Above the steering gear of a mower's front wheel, one part must hold the gearmotor, two 8 mm sensors and the gear's end stops; 40,000 are needed a year. Heights count from the tops of two posts that carry it and take 4.2 mm screws, 54 mm inboard of the steering axis and 30 mm to each side: the gear's and pinion's top faces turn at -0.5, a lug on the gear, 3.4 mm wide, sweeps to radius 18.5 and height 5.5 and must stop at 95 degrees each way from outboard with up to 6 Nm, and a magnet of radius 12 on the shaft reaches 18.5. The wheel motor's 4 mm lead rises from the shaft's end, on the steering axis. The motor's 6 mm shaft stands 43.1 mm inboard, in a 12 mm boss, with four M3 holes 13.4 mm along and 7.75 across from a point 7 mm further inboard, while one sensor must face the gear 24.5 mm inboard and the other the magnet 9.7 mm inboard, 2 mm above it.

One moulding does all these jobs, so their positions can't drift apart in assembly. PA6-GF30 is stiff enough to hold the pinion in mesh.

- **Plate:** 3 mm thick, it rests on both posts and carries the motor. It runs 0.5 mm above the gear and keeps it from rising. The motor's screws enter from below and are countersunk, because the pinion turns right under two of them.
- **Hood:** a half-round hood, 28.2 mm inside, stands over the shaft's end. Its underside at 20.5 puts the second sensor 2 mm above the magnet.
- **Stops:** the outboard side is open, and its end faces are set back by half the lug's width, so the lug meets them at 95 degrees. At a radius of about 16 mm, 6 Nm makes some 370 N there.
- **Sensors:** each sits in a collar with an 8.15 mm bore, which leaves room for sealant.

The part in FreeCAD (millimetres):

```python
"""Motor bridge. It carries the motor and both sensors and keeps the gear down; the ends of its hood stop the gear's lug.

x runs outboard from the steering axis, and the posts' tops are at z = 218.5.
"""

import math
import FreeCAD as App
import Part
from FreeCAD import Vector


def polar(r, angle, x=0, y=0):
    return x + r * math.cos(math.radians(angle)), y + r * math.sin(math.radians(angle))


def lean(height, draft=1):
    return abs(height) * math.tan(math.radians(draft))


STEER_RANGE = 95  # to the stops, of which the controller uses 90
WALL = 2.5
CLEAR = 4.6
SENSOR_D = 8
SENSOR_L = 7
BOND = 0.15
MODULE = 1.25
WHEEL_TEETH = 50
PINION_TEETH = 19
LUG_HALF = 1.7
GEAR_CENTRES = MODULE * (WHEEL_TEETH + PINION_TEETH) / 2
BRIDGE_Z, BRIDGE_T, HOOD_R, HOOD_Z = 218.5, 3, 14.3, 239
BRIDGE_POSTS = [(-54, 30), (-54, -30)]
STEER_MOTOR_OFFSET = 7
STEER_MOTOR_PCR = 15.5
ZERO_U = -24.5
DROP_U = -9.7
STEER_MOTOR_HOLES = [polar(STEER_MOTOR_PCR, a, -STEER_MOTOR_OFFSET) for a in (30, 150, -150, -30)]  # from the output shaft


def contour(outline, z=0, inset=0):
    """The closed wire of a convex outline at height z, moved inward by inset.

    Each point is (x, y, radius of a circle about it, fillet radius of a corner at it).
    """
    lines = []
    for a, b in zip(outline, outline[1:] + outline[:1]):
        dx, dy = b[0] - a[0], b[1] - a[1]
        heading = math.atan2(dy, dx) - math.asin((b[2] - a[2]) / math.hypot(dx, dy))
        left = Vector(-math.sin(heading), math.cos(heading), 0)
        lines.append((heading, left, left.dot(Vector(a[0], a[1], 0)) - a[2] + inset))
    spots = []
    for p, (h0, n0, d0), (h1, n1, d1) in zip(outline, lines[-1:] + lines[:-1], lines):
        r = p[2] + p[3] - inset if p[2] or p[3] else 0
        det = n0.x * n1.y - n0.y * n1.x
        centre = Vector(((d0 + r) * n1.y - (d1 + r) * n0.y) / det, ((d1 + r) * n0.x - (d0 + r) * n1.x) / det, z)
        h = h0 + (h1 - h0) % math.tau / 2
        spots.append((centre - n0 * r, centre - Vector(-math.sin(h), math.cos(h), 0) * r, centre - n1 * r))
    edges = []
    for (a, middle, b), (c, _, _) in zip(spots, spots[1:] + spots[:1]):
        if (b - a).Length > 1e-6:
            edges.append(Part.Arc(a, middle, b).toShape())
        edges.append(Part.LineSegment(b, c).toShape())
    return Part.Wire(edges)


def post(d, z0, z1, draft=0.5, x=0, y=0):
    """A round post, d across at z0, that grows toward z1 by the draft."""
    return Part.makeCone(d / 2, d / 2 + lean(z1 - z0, draft), abs(z1 - z0), Vector(x, y, z0), Vector(0, 0, math.copysign(1, z1 - z0)))


top, u = BRIDGE_Z + BRIDGE_T, -GEAR_CENTRES
outline = [
    (0, 0, 0, 0),
    (*polar(23, STEER_RANGE), 0, 3),
    (*BRIDGE_POSTS[0], 8.5, 0),
    (u - STEER_MOTOR_OFFSET, 0, 23.5, 0),
    (*BRIDGE_POSTS[1], 8.5, 0),
    (*polar(23, -STEER_RANGE), 0, 3),
]

bridge = post(2 * HOOD_R + 5, HOOD_Z + WALL, BRIDGE_Z, 0.6)
bridge = bridge.fuse(Part.makeBox(100, 80, BRIDGE_T, Vector(-80, -40, BRIDGE_Z))).removeSplitter()
end = HOOD_Z + WALL + 1
bridge = bridge.common(Part.makeLoft([
    contour(outline, BRIDGE_Z, LUG_HALF),
    contour(outline, end, LUG_HALF + lean(end - BRIDGE_Z)),
], True, True))

for at, z in ((ZERO_U, BRIDGE_Z), (DROP_U, HOOD_Z)):
    bridge = bridge.fuse(post(11.8, z + SENSOR_L, z + 2, 1, at)).removeSplitter()
    bridge = bridge.cut(Part.makeCylinder((SENSOR_D + BOND) / 2, SENSOR_L + 2, Vector(at, 0, z - 1)))

bridge = bridge.cut(post(2 * HOOD_R - 0.4, HOOD_Z, BRIDGE_Z - 1, 0.6))
bridge = bridge.cut(post(6.6, HOOD_Z + WALL + 1, HOOD_Z - 1, 1))
for x, y in BRIDGE_POSTS:
    bridge = bridge.cut(post(CLEAR - 0.2, BRIDGE_Z - 1, top + 1, 0.5, x, y))
bridge = bridge.cut(post(12.1, BRIDGE_Z - 1, top + 1, 0.5, u))
for x, y in STEER_MOTOR_HOLES:
    bridge = bridge.cut(Part.makeCone(4.36, 1.7, 2.66, Vector(u + x, y, BRIDGE_Z - 1)))
    bridge = bridge.cut(Part.makeCone(1.7, 1.65, BRIDGE_T + 1 - 1.66, Vector(u + x, y, BRIDGE_Z + 1.66)))

result = bridge.removeSplitter()
Part.show(result)
```
